On each side of a robot's wrist a toothed belt runs over two pulleys, 42 mm across, and needs a cover against hot scale and die spray. Taking the front pulley's axis on the wrist's flat side as datum, the second pulley lies 134.5 mm behind, both stand up to 29 mm high, and the side is bounded by a 60 mm radius round the datum and two 27 mm radii centred 162 mm behind and 37 mm above and below. Its five M4 threads lie at (-112, ±44), (-97, ±29) and (-75, 0), and a soft sponge band 1.5 mm thick and 5.5 mm wide is already stuck round the edge; 600 covers are needed a year.

The cover carries no load but must shed hot scale and seal all round, although every screw stands at least 135 mm behind its nose. Screws so far away can't squeeze a solid gasket at the front. So the cover doesn't rest on its gasket at all: five bosses seat metal to metal on the wrist, and the rim is milled 1 mm back from them. The 1.5 mm sponge is then squeezed by about a third all round, whatever the screws pull.

Sand-cast A356 withstands the scale, which a plastic cover might not, and one pattern serves both sides because the outline is symmetrical. The wall is 4.5 mm, stiff enough to hold the nose down on soft sponge. The roof's inside stands 31.5 mm over the wrist, 2.5 mm clear of the pulleys.

The sides have 2° of draft and the outer edge a 14 mm radius. Screw heads are sunk 7 mm into the roof. The M10x1 hole in the roof, 36 mm behind the front pulley's axis, is shut by a screw plug with thread sealant; left open, it would let in scale and spray.

The part in build123d (millimetres):

```python
"""Wrist cover. The origin lies on the front pulley's axis, level with the milled rim: the wrist's flat side is at z = -1, where the bosses seat."""

import math
from typing import NamedTuple
from build123d import *

X, Y, Z = Vector(1, 0, 0), Vector(0, 1, 0), Vector(0, 0, 1)
STOCK, DRAFT = 3, 1.5  # on machined faces of castings; their draft in degrees
LEAD = 0.8  # lead-in of bores in castings
PITCH = {3: 0.5, 4: 0.7, 5: 0.8, 6: 1, 8: 1.25, 10: 1.5, 12: 1.75, 16: 2}
CLEAR = {3: 3.4, 4: 4.5, 5: 5.5, 6: 6.6, 8: 9, 10: 11, 16: 18}


def at(origin, axis=Z, turn=0):
    """A place whose z points along axis."""
    return Plane(origin, x_dir=Y if abs(axis.X) > 0.9 else X, z_dir=axis).location * Rot(0, 0, turn)


def block(x0, x1, y0, y1, r):
    """The four corner circles of a rounded rectangle."""
    return [(x1 - r, y1 - r, r), (x0 + r, y1 - r, r), (x0 + r, y0 + r, r), (x1 - r, y0 + r, r)]


def tangents(circles, grow=0):
    """For each circle of an anticlockwise outline: where the outline meets it, its middle there, and where it leaves. One of negative radius dents it."""
    ways = [math.atan2(b[1] - a[1], b[0] - a[0]) - math.acos((a[2] - b[2]) / math.dist(a[:2], b[:2])) for a, b in zip(circles, circles[1:] + circles[:1])]
    arcs = []
    for (x, y, r), first, last in zip(circles, ways[-1:] + ways[:-1], ways):
        turns = (first, first + ((last - first) % math.tau - math.tau * (r < 0)) / 2, last)
        arcs.append([(x + (r + grow) * math.cos(t), y + (r + grow) * math.sin(t)) for t in turns])
    return arcs


def outline(circles, grow=0):
    """The face that a band round these circles encloses."""
    with BuildSketch() as face:
        if len(circles) == 1:
            with Locations(circles[0][:2]):
                Circle(circles[0][2] + grow)
        else:
            arcs = tangents(circles, grow)
            with BuildLine():
                for arc, following in zip(arcs, arcs[1:] + arcs[:1]):
                    ThreePointArc(*arc)
                    Line(arc[-1], following[0])
            make_face()
    return face.sketch.face()


def slab(circles, plane, above, below=0, draft=DRAFT, edge=0, grow=0):
    """An outline drawn on the parting plane and extruded to both sides with draft; edge rounds its far ends."""
    face = plane * outline(circles, grow)
    with BuildPart() as solid:
        for way, length in ((1, above), (-1, below)):
            if length:
                end = plane.offset(way * length) * outline(circles, grow - length * math.tan(math.radians(draft)))
                loft([face, end], ruled=True) if draft else extrude(face, length, dir=plane.z_dir * way)
        if edge:
            ends = solid.faces().filter_by(plane).sort_by(Axis(plane.origin, plane.z_dir))
            fillet([e for f, length in ((ends[-1], above), (ends[0], below)) if length for e in f.edges()], edge)
    return solid.part


def spun(points, place=Location()):
    """A profile of (radius, z) or (radius, z, corner radius), revolved about the z of place."""
    with BuildSketch(Plane.XZ) as section:
        Polygon(*[p[:2] for p in points], align=None)
        for r, z, corner in [p for p in points if len(p) == 3]:
            fillet(section.vertices().sort_by_distance((r, z, 0))[0], corner)
    with BuildPart() as solid:
        revolve(section.sketch, Axis.Z)
    return place * solid.part


def peg(origin, axis, d, length, draft=DRAFT):
    """A round boss or core print that narrows along axis."""
    return spun([(0, 0), (d / 2, 0), (d / 2 - length * math.tan(math.radians(draft)), length), (0, length)], at(origin, axis))


class Cut(NamedTuple):
    """Machined features of one kind and size. spots lie on the finished face, axis points out of it."""

    kind: str
    axis: Vector
    spots: list
    d: float | tuple
    depth: float
    above: float = 0  # metal that stands over the face and goes too
    cored: float = 0  # the hole that is there before
    pitch: float = 0
    drilled: float = 0  # depth of a tap's core hole

    def places(self, lift=0):
        return [at(Vector(p) + self.axis * lift, self.axis) for p in self.spots]


def drilled(axis, spots, d, depth, above=0):
    return Cut("drill", axis, spots, d, depth, above)


def tapped(axis, spots, m, depth, above=0, pitch=0, core=0):
    pitch = pitch or PITCH[m]
    return Cut("tap", axis, spots, m, depth, above, 0, pitch, core or depth + 3 * pitch)


def sunk(axis, spots, d, depth, above=0, cored=0):
    """A counterbore, a round pocket or a round facing."""
    return Cut("sink", axis, spots, d, depth, above, cored)


def faced(axis, centre, size, above):
    return Cut("face", axis, [centre], size, 0, above)


def cutter(cut):
    """What one feature takes away."""
    if cut.kind == "face":
        return slab(block(-cut.d[0] / 2, cut.d[0] / 2, -cut.d[1] / 2, cut.d[1] / 2, 10), Plane.XY, cut.above, draft=0)
    r, top = cut.d / 2, cut.above
    side = [(r, top), (r, -cut.depth), (0, -cut.depth)]
    if cut.kind == "bore":
        side = [(r + LEAD, top)] * bool(top) + [(r + LEAD, 0), (r, -LEAD), *side[1:]]
    if cut.kind == "tap" and cut.drilled > cut.depth:
        side[2:] = [(r - cut.pitch / 2, -cut.depth), (r - cut.pitch / 2, -cut.drilled), (0, -cut.drilled)]
    return spun([(0, top), *side])


def machine(cuts):
    """Takes the features from the part that is being built."""
    for cut in cuts.values():
        if cut.kind == "slot":
            start, end = cut.spots
            ends = [(x, 0, cut.d / 2) for x in (0, (end - start).length)]
            add(slab(ends, Plane(start, x_dir=end - start, z_dir=cut.axis), 0, cut.depth, draft=0), mode=Mode.SUBTRACT)
        else:
            tool = cutter(cut)
            add([place * tool for place in cut.places()], mode=Mode.SUBTRACT)


FORK = [(0, 0, 60), (-162, 37, 27), (-162, -37, 27)]
COVER_SCREWS = [(-112, 44), (-97, 29), (-75, 0), (-97, -29), (-112, -44)]
COVER_H, COVER_WALL, COVER_PLUG, COVER_SEAT = 35, 4.5, (-36, 0), 28
COVER_GAP = 1
COVER_GASKET_W = 5.5
COVER_CUTS = {
    "bosses": faced(-Z, (-65, 0, -COVER_GAP), (280, 150), STOCK),
    "screw holes": drilled(Z, [(*p, COVER_H) for p in COVER_SCREWS], CLEAR[4], COVER_H + 1),
    "screw heads": sunk(Z, [(*p, COVER_H) for p in COVER_SCREWS], 8, COVER_H - COVER_SEAT),
    "plug head": sunk(Z, [(*COVER_PLUG, COVER_H)], 15, 2),
    "plug": tapped(Z, [(*COVER_PLUG, COVER_H - 2)], 10, 10, pitch=1),
}
COVER_JOINT = Plane.XY.offset(-STOCK)


def cover_body():
    return slab(FORK, COVER_JOINT, COVER_H + STOCK, draft=2, edge=14)


def cover_room():
    with BuildPart() as room:
        add(slab(FORK, COVER_JOINT, COVER_H + STOCK - COVER_WALL, draft=2, edge=10, grow=-COVER_WALL))
        add([peg((x, y, COVER_H - 2), -Z, 13.5, COVER_H + STOCK, 2) for x, y in COVER_SCREWS], mode=Mode.SUBTRACT)
        add(peg((*COVER_PLUG, COVER_H - 2), -Z, 20, 7, 5), mode=Mode.SUBTRACT)
    return room.part


def cover_rim():
    """The band that the gasket covers."""
    with BuildSketch() as rim:
        add(outline(FORK))
        add(outline(FORK, -COVER_GASKET_W), mode=Mode.SUBTRACT)
    return rim.sketch


with BuildPart() as cover:
    add(cover_body())
    add(cover_room(), mode=Mode.SUBTRACT)
    machine(COVER_CUTS)
    extrude(cover_rim(), -COVER_GAP, mode=Mode.SUBTRACT)

result = cover.part
```
